- Job: one of three equal arcs that wedge two exhaust flanges together when a band round them is tightened.
- Datum: the arc's own axis.
- Inside: flange pair 96 mm across, backs sloping 20° each, rims together 9.2 mm wide, sometimes 0.5 mm less. Pipe behind them up to 80 mm diameter.
- Outside: band of 51.5 mm inside radius, 20 mm wide, to which the arc is fixed.
- Between arcs the band needs two flexing gaps of at least 6 mm, and one of at least 16 mm at the screw for closing.
- Load: 5 kN band tension, so 5000 / 51.5 = 97 N inward per mm of arc.
- Mass: 45 g at most.
- Up to 600 °C, road salt.
- 600,000 a year.

At 600,000 a year this is a pressing: stainless 304 strip, 2 mm thick, formed to a curved hat section and trimmed. It weighs about 38 g; 3 mm strip would come to more than 50 g, over the limit.

The walls open at 40° to match the flange backs. The groove's base is 8 mm wide, so the 9.2 mm rims wedge 1.6 mm before they touch bottom, and the narrowest pair still has 1 mm left. The corners at the base are restruck to R1 inside, which leaves 3.6 mm of straight flank.

Short lips turn outward to 19.5 mm overall, within the band's width, and stiffen the walls against spreading. The base has a 6.6 mm flat across its outside for spot welding to the band.

Each arc spans 108°. Three of them leave room for both flexing gaps and the wide one at the screw.

The part in CadQuery (millimetres):

```python
"""Segment. A hat section on an arc about the ring's axis (y), with its middle on -z."""

from math import cos, radians, sin, tan
import cadquery as cq

RING_R = 51.5  # inside of the strap, over each segment
SEGMENT_ARC = 108
SEGMENT_H = 8
SEGMENT_T = 2
SEGMENT_W = 19.5  # over the lips
GROOVE_ANGLE = 40
GROOVE_BASE = 8
SEGMENT_BEND_R = 1  # restruck in soft strip, which the pressing hardens; leaves 3.6 of flank


def hat_line(depth, width):
    """Half a line along the hat section, depth below its outer face: from the middle to the lip, with the ends of its bends."""
    flank = radians(GROOVE_ANGLE / 2)
    base = GROOVE_BASE / 2 + (SEGMENT_T - depth) * tan(radians(45 - GROOVE_ANGLE / 4))
    wall = SEGMENT_H - SEGMENT_T
    mouth = base + wall * tan(flank)
    bottom, top = depth - RING_R, depth + wall - RING_R
    at_base, at_lip = SEGMENT_BEND_R + SEGMENT_T - depth, SEGMENT_BEND_R + depth
    # from each corner to the ends of its bend
    b, m = (r * tan(radians(45 - GROOVE_ANGLE / 4)) for r in (at_base, at_lip))
    return [
        (0, bottom),
        (base - b, bottom),
        (base + b * sin(flank), bottom + b * cos(flank)),
        (mouth - m * sin(flank), top - m * cos(flank)),
        (mouth + m, top),
        (width / 2, top),
    ]


outer, inner = hat_line(0, SEGMENT_W), hat_line(SEGMENT_T, SEGMENT_W)

segment = (
    cq.Workplane("YZ")
    .moveTo(*outer[0])
    .lineTo(*outer[1])
    .tangentArcPoint(outer[2], relative=False)
    .lineTo(*outer[3])
    .tangentArcPoint(outer[4], relative=False)
    .lineTo(*outer[5])
    .lineTo(*inner[5])
    .lineTo(*inner[4])
    .tangentArcPoint(inner[3], relative=False)
    .lineTo(*inner[2])
    .tangentArcPoint(inner[1], relative=False)
    .lineTo(*inner[0])
    .close()
    .revolve(SEGMENT_ARC, (0, 0, 0), (1, 0, 0))
    .rotate((0, 0, 0), (0, 1, 0), -SEGMENT_ARC / 2)
    .mirror("XZ", union=True)
)

result = segment
```
